Design the key that lets a fingertip work a small tactile switch through an aircraft's canopy. Heights are from the ground; the switch's axis is the datum in plan.

- Switch: plunger 1.5 mm across, top at 54.7 mm, travel 0.2 mm, force 1.5 N. Its dome pushes the key back.
- Canopy: a hole of 11.4 x 4.0 mm with 1.2 mm corners, long side across the craft. The outer skin is at about 57.5 mm.
- Inside the canopy, a flat face round the hole at 56.0 mm stops the key's rise. It extends 7.3 mm to each side, 5 mm forward and 2.7 mm rearward.

The key must not fall out when the craft is upside down, and must not hold the switch down at rest. It is dropped in from inside before the board is fitted. Quantity: 50,000 a year.

Since the key goes in from inside, a flange can hold it captive. The flange is 13.4 x 5.2 mm, which overlaps the hole by 1.0 mm at the ends and 0.6 mm along the sides. It is 1.0 mm thick and rests on the plunger at 54.7 mm. Its top at 55.7 mm leaves 0.3 mm under the stop, so the canopy never preloads the switch.

The stem is 11 x 3.6 mm, with 0.2 mm a side in the hole, and narrows by 1 degree for the mould. It ends at 59.3 mm, about 1.8 mm above the skin, so a fingertip still finds it after the 0.2 mm stroke. A 0.4 mm chamfer softens the top edge.

ABS is stiff enough for 1.5 N and moulds in one shot. A push near one end tips the key until its flange meets the stop.

The model, in CadQuery:

```python
"""Power button. The switch's axis stands at x = 0, y = 56, and forward is -y; z is the height above the ground."""

import cadquery as cq

GAUGE_BOARD = (12, -5.5, 60, 51.9)  # width, from, to, underside
GAUGE_T = 1.2
GAUGE_TOP = GAUGE_BOARD[3] + GAUGE_T
BUTTON = (11, 3.6, 56, 59.3)  # width, length, y, top
BUTTON_FLANGE = 1.0
SWITCH_H = 1.6


def button_plan():
    width, length, _, _ = BUTTON
    return cq.Sketch().rect(width, length).vertices().fillet(1)


width, length, y, top = BUTTON
seat = GAUGE_TOP + SWITCH_H

flange = (
    cq.Workplane("XY", origin=(0, y, seat))
    .box(width + 2.4, length + 1.6, BUTTON_FLANGE, centered=(True, True, False))
    .edges("|Z")
    .fillet(1)
)
cap = (
    cq.Workplane("XY", origin=(0, y, seat + BUTTON_FLANGE))
    .placeSketch(button_plan())
    .extrude(top - seat - BUTTON_FLANGE, taper=1)
)
button = flange.union(cap).faces(">Z").edges().chamfer(0.4)

result = button
```
